- Closes the opening in the middle of a robot's wheel against water and dirt, and comes off for service without special tools.
- Depths count outward from a ledge inside the wheel.
- The ledge lies between 70 and 80 mm diameter. From it an 80 mm bore runs out 9 mm to the wheel's face.
- An axle end, 22 mm across, stands in the middle up to 8 mm.
- The wheel's windows, from 47 mm off the axis outward, open into the space behind the ledge, so rain gets in there. A closed wall 17 mm behind the ledge keeps the motor dry.
- The wheel's outermost edge is at 17 mm; the cap must stay behind it, as walls are brushed in passing.
- It turns with the wheel at up to 95 rpm and carries no load but knocks and a hose's spray.
- No screws should show.
- 240 a year.

With no screws allowed, I let one O-ring both seal and hold the cap. The plug is 79.8 mm across in the 80 mm bore. Its groove, 3.15 mm wide, leaves 1.95 mm for a 2.5 mm cord, a squeeze of 22%. It seals the bore only: water still gets behind the cap through the wheel's windows, and it's the wall farther in, not this cap, that keeps the motor dry.

A tight cap needs somewhere to start it. A second groove runs from 8.5 to 10.1 mm, across the level of the wheel's face, so 1.1 mm of it stays open for a blade.

The cap rests on the ledge with a skirt of 71 mm inner diameter. Its hollow is 8.5 mm deep and clears the axle's end by 0.5. The crown ends at 15 mm, 2 behind the wheel's edge, with a rounded rim and a shallow dish in the middle; 3.5 mm of metal remains there against knocks.

I turn it from 6061 bar: grooves and hollow first, then the crown from the other side.

CAD program (FreeCAD, mm):

```python
"""Hub cap."""

import math
import FreeCAD as App
import Part
from FreeCAD import Vector


def groove(surface, start, end, floor):
    """The four corners that a groove adds to a profile's outside."""
    return [(surface, start), (floor, start), (floor, end), (surface, end)]


CAP_R = 40
CAP_GROOVE = (3, 6.15, 38.05)
PRY_GROOVE = (8.5, 10.1, CAP_R - 2)  # level with the wheel face, for a blade
OUTSIDE = [(35.5, 0), (CAP_R - 0.6, 0), (CAP_R - 0.1, 0.5), *groove(CAP_R - 0.1, *CAP_GROOVE), *groove(CAP_R - 0.1, *PRY_GROOVE), (CAP_R - 0.1, 11)]
INSIDE = [(CAP_R - 4.1, 15), (31, 15), (27, 12), (0, 12), (0, 8.5), (35.5, 8.5), (35.5, 0)]


def path(points):
    """The straight edges through points of (radius, z)."""
    return Part.makePolygon([Vector(r, 0, z) for r, z in points]).Edges


def turned(edges):
    """Revolves a closed profile about Z."""
    return Part.Face(Part.Wire(edges)).revolve(Vector(0, 0, 0), Vector(0, 0, 1), 360)


middle = 4 * math.sqrt(0.5)
rounding = Part.Arc(
    Vector(CAP_R - 0.1, 0, 11),
    Vector(CAP_R - 4.1 + middle, 0, 11 + middle),
    Vector(CAP_R - 4.1, 0, 15),
).toShape()

cap = turned(path(OUTSIDE) + [rounding] + path(INSIDE))

result = cap
Part.show(result)
```
